We need a link between the hand crank on a breaker's front and a lever inside the cabinet. It moves the hooks that draw the breaker into its cubicle.

With the gear at home, the lever's pin lies 305.4 mm behind the crank's pin and 221.2 mm below it. Both pins are 11.92 mm thick before plating. The crank's pin has 11 mm of free length, and the lever is a fork with an 11 mm gap in the same plane. The link passes through an opening in the front panel, whose edges are 26 and 40 mm from the link's middle plane.

The operator may pull with 250 N on a 272 mm hand lever, which turns the crank through 150°. At home the link's line passes 22.6 mm from the crank's axis, but at the far end of the swing only 5.5 mm, so there it can carry 12.4 kN: a pull on the way in, a push on the way out. It turns slowly at both ends, indoors. Build 400 a year.

Two parallel pins in one plane and nothing in between allow a straight flat bar with two eyes, 377.1 mm apart.

It is 10 mm thick, which leaves 1 mm of play in the fork and on the crank's pin. The push on the way out decides whether such a slim bar is safe. At 26 mm wide and hinged at both ends, it would buckle sideways at π² × 210,000 × 2,167 / 377², or about 32 kN, two and a half times the load.

Round a 12 mm hole the same width leaves 14 mm of metal. Under 12.4 kN the eye sees 89 MPa, so S235 will do.

The outline has full round ends and is laser-cut. Both eyes are then reamed, because a cut edge is too rough for a turning pin and any slack here shows at the hooks. Zinc plating protects the link without the thick, uneven coat that paint would leave in the eyes.

CAD program (OpenSCAD, mm):

```openscad
// Racking link.

$fn = 96;

function polar(radius, angle) = radius * [cos(angle), sin(angle)];
function heading(vector) = atan2(vector.y, vector.x);

RACK = [-22, 1195];
RACK_PIN = RACK + polar(48, 116);
RELAY = [205, 935];
RELAY_PIN = RELAY + polar(100, 55);
ORIGIN = [0, 0];
eps = 0.01;

module slot(a, b, width) {
    translate(a)
        rotate(heading(b - a))
            hull() {
                circle(d = width);
                translate([norm(b - a), 0])
                    circle(d = width);
            }
}

// Extrudes the sketch evenly to both sides.
module plate(thickness) {
    linear_extrude(height = thickness, center = true)
        children();
}

// Holes through all.
module drill(d, points, thickness) {
    for (point = points)
        translate(point)
            cylinder(d = d, h = thickness + 2 * eps, center = true);
}

difference() {
    plate(10)
        slot(ORIGIN, RELAY_PIN - RACK_PIN, 26);
    drill(12, [ORIGIN, RELAY_PIN - RACK_PIN], 10);
}
```
